A compressor cabinet, 900 x 595 mm, needs a post at each corner. Distances are from the cabinet's corner, heights from the post's middle.
- Floor to eaves is 780 mm. A 3 mm corner plate is welded into each end, for M6 bolts at (98, 17) and (17, 58).
- Panels and doors are 25 mm deep and lie flush with the post. They begin 124 mm along the long wall and 82 mm along the short one.
- Door seals press on the post 25 mm behind the outer face, up to 135 and 93 mm from the corner.
- Panels are held by 4.8 mm tapping screws from inside: long wall at 136 mm, 190 and 310 up; short wall at 94 mm, 240 and 310 up.
- Two posts also hold an electric box: short wall at 97.5 mm, 100 up and down.
- Roof and cooler, about 25 kg, doubled: 123 N a post.
- 1600 a year, ideally one design.

The load hardly matters: 123 N on some 400 mm² of steel is 0.3 MPa. The panels and doors shape this post.

It is one 1.5 mm DC01 sheet, laser-cut and bent five times. Two faces, 122 and 80 mm wide, form the cabinet's corner and leave a 2 mm gap to the panels. Each face then steps in by 25 mm and ends in a 24 mm lip. The panels rest on this lip and so come out flush, and the door seals get a flat strip to press on.

The screw holes lie in the lips. They are 5.5 mm, clear of the 4.8 mm screws, and no heads show on the outer face.

Every hole is repeated at the same distance above and below the middle. Turned upside down, the post therefore fits the opposite hand of corner, and one part serves all four. The price is a few unused holes in each.

CAD program (FreeCAD, mm):

```python
"""Post. Its origin is on the cabinet's corner, at half height."""

import math
import FreeCAD as App
import Part
from FreeCAD import Vector

UP = Vector(0, 0, 1)
RIGHT = Vector(1, 0, 0)
REAR = Vector(0, 1, 0)
BOTH = (-1, 1)
SHEET_CLEAR = 5.5
FLOOR_Z = 605
EAVES_Z = 1385
POST_T = 1.5
POST_FRONT = 122
POST_SIDE = 80
POST_LIP = 24
POST_MID_Z, POST_H = (FLOOR_Z + EAVES_Z) / 2, EAVES_Z - FLOOR_Z
PANEL_DEPTH = 25
PANEL_SCREW_IN = 14
BOX_SCREW_IN = 17.5
FRONT_SCREW_Z, SIDE_SCREW_Z, BOX_SCREW_Z = (1185, 1305), (1235, 1305), (895, 1095)


def rounded_path(points, radii):
    """A closed wire from point to point, with an arc at each corner that has a radius."""
    corners = []
    for k, (p, radius) in enumerate(zip(points, radii)):
        if not radius:
            corners.append((p, None, p))
            continue
        back, on = (points[k - 1] - p).normalize(), (points[(k + 1) % len(points)] - p).normalize()
        half = back.getAngle(on) / 2
        leg = radius / math.tan(half)
        middle = p + (back + on).normalize() * (radius / math.sin(half) - radius)
        corners.append((p + back * leg, middle, p + on * leg))
    edges = []
    for k, (start, middle, end) in enumerate(corners):
        if middle is not None:
            edges.append(Part.Arc(start, middle, end).toShape())
        following = corners[(k + 1) % len(corners)][0]
        if (following - end).Length > 1e-6:
            edges.append(Part.LineSegment(end, following).toShape())
    return Part.Wire(edges)


def bores(d, starts, direction, depth):
    return [Part.makeCylinder(d / 2, depth, Vector(*p), direction) for p in starts]


def bent_section(points, t, r=None):
    """The section of a folded sheet: the points run along one face, the metal lies to their left, r is the inside radius."""
    r, points = r or t, [Vector(*p) for p in points]
    normals = [UP.cross((b - a).normalize()) for a, b in zip(points, points[1:])]
    far = [p + (a + b) * (t / (1 + a.dot(b))) for p, a, b in zip(points, normals[:1] + normals, normals + normals[-1:])]
    lefts = [a.cross(b).z > 0 for a, b in zip(normals, normals[1:])]
    near_radii = [0, *(r + t if left else r for left in lefts), 0]
    far_radii = [0, *(r if left else r + t for left in lefts), 0]
    return rounded_path(points + far[::-1], near_radii + far_radii[::-1])


line = [(PANEL_DEPTH, POST_SIDE + POST_LIP), (PANEL_DEPTH, POST_SIDE), (0, POST_SIDE), (0, 0), (POST_FRONT, 0), (POST_FRONT, PANEL_DEPTH), (POST_FRONT + POST_LIP, PANEL_DEPTH)]
section = Part.Face(bent_section(line, POST_T))
post = section.translated(Vector(0, 0, -POST_H / 2)).extrude(Vector(0, 0, POST_H))

holes = bores(SHEET_CLEAR, [(POST_FRONT + PANEL_SCREW_IN, PANEL_DEPTH, s * (z - POST_MID_Z)) for z in FRONT_SCREW_Z for s in BOTH], REAR, POST_T)
holes += bores(SHEET_CLEAR, [(PANEL_DEPTH, POST_SIDE + PANEL_SCREW_IN, s * (z - POST_MID_Z)) for z in SIDE_SCREW_Z for s in BOTH], RIGHT, POST_T)
holes += bores(SHEET_CLEAR, [(PANEL_DEPTH, POST_SIDE + BOX_SCREW_IN, z - POST_MID_Z) for z in BOX_SCREW_Z], RIGHT, POST_T)

result = post.cut(holes)
Part.show(result)
```
